- Job: supports the edge of a camping stove's cooktop inside the case, and takes screws at six places round the rim.
- Datums: the inner face of the case's upright wall (0.8 mm steel, not yet painted) and the plane of its rim.
- The cooktop, 0.6 mm sheet, lies with its underside in the rim plane. At three places a 2.9 mm tapping screw holds it down, 7.2 mm in from the wall.
- At the other three, a 4.2 mm tapping screw comes through the wall from outside, 12 mm below the rim. Its head is a stop for a folding shelf.
- One piece must serve both kinds of place.
- Loads: 70 N down from the cooktop; up to 240 N inward on a stop screw's head.
- Room: 20 mm in from the wall, 35 mm down. At one of the stop screws there is less: a 6 mm gas tube runs along the wall there, 5.5 mm in from it, with its top 20 mm below the rim.
- No fixing may show on the outside of the case.
- 360,000 a year.

An angle does both jobs: its shelf carries the cooktop and its leg lies on the wall. I stamp it from 1.5 mm mild steel in a progressive die and spot weld it in before painting, so nothing shows outside and one coat covers both.

The shelf is 13 mm deep and 20 wide. With 70 N right at its tip, 10.7 mm from the bend, the moment is 750 Nmm on a section modulus of 7.5 mm³: 100 MPa, which mild steel bears.

The leg is 16 mm long. Behind a stop screw it nearly triples the thickness of the wall, and gives the thread 1.5 mm of steel to bite in. Both holes are in every piece, 2.3 mm in the shelf and 3.3 mm in the leg, each sized for its tapping screw. The 20 mm width leaves 8 mm of flat on either side of the leg's hole for a weld.

CAD program (CadQuery, mm):

```python
"""Rim bracket."""

import cadquery as cq

STRIP, STRIP_R = 1.5, 0.8  # the steel's thickness, and the inside bend radius
BRACKET_W, BRACKET_LEG, BRACKET_SHELF, BRACKET_HOLE = 20, 16, 13, 7.2
JIG_HOLE, SCREW_CORE = (BRACKET_LEG - 4, 3.3), 2.3  # locates a bracket in the die and the welding jig, and takes a stop screw

outer_r = STRIP_R + STRIP

angle = (
    cq.Workplane("YZ")
    .moveTo(BRACKET_SHELF, 0)
    .lineTo(outer_r, 0)
    .tangentArcPoint((-outer_r, -outer_r))
    .lineTo(0, -BRACKET_LEG)
    .lineTo(STRIP, -BRACKET_LEG)
    .lineTo(STRIP, -outer_r)
    .tangentArcPoint((STRIP_R, STRIP_R))
    .lineTo(BRACKET_SHELF, -STRIP)
    .close()
    .extrude(BRACKET_W / 2, both=True)
)

result = (
    angle
    .copyWorkplane(cq.Workplane("XZ"))
    .pushPoints([(0, -JIG_HOLE[0])])
    .hole(JIG_HOLE[1])
    .copyWorkplane(cq.Workplane("XY"))
    .pushPoints([(0, BRACKET_HOLE)])
    .hole(SCREW_CORE)
)
```
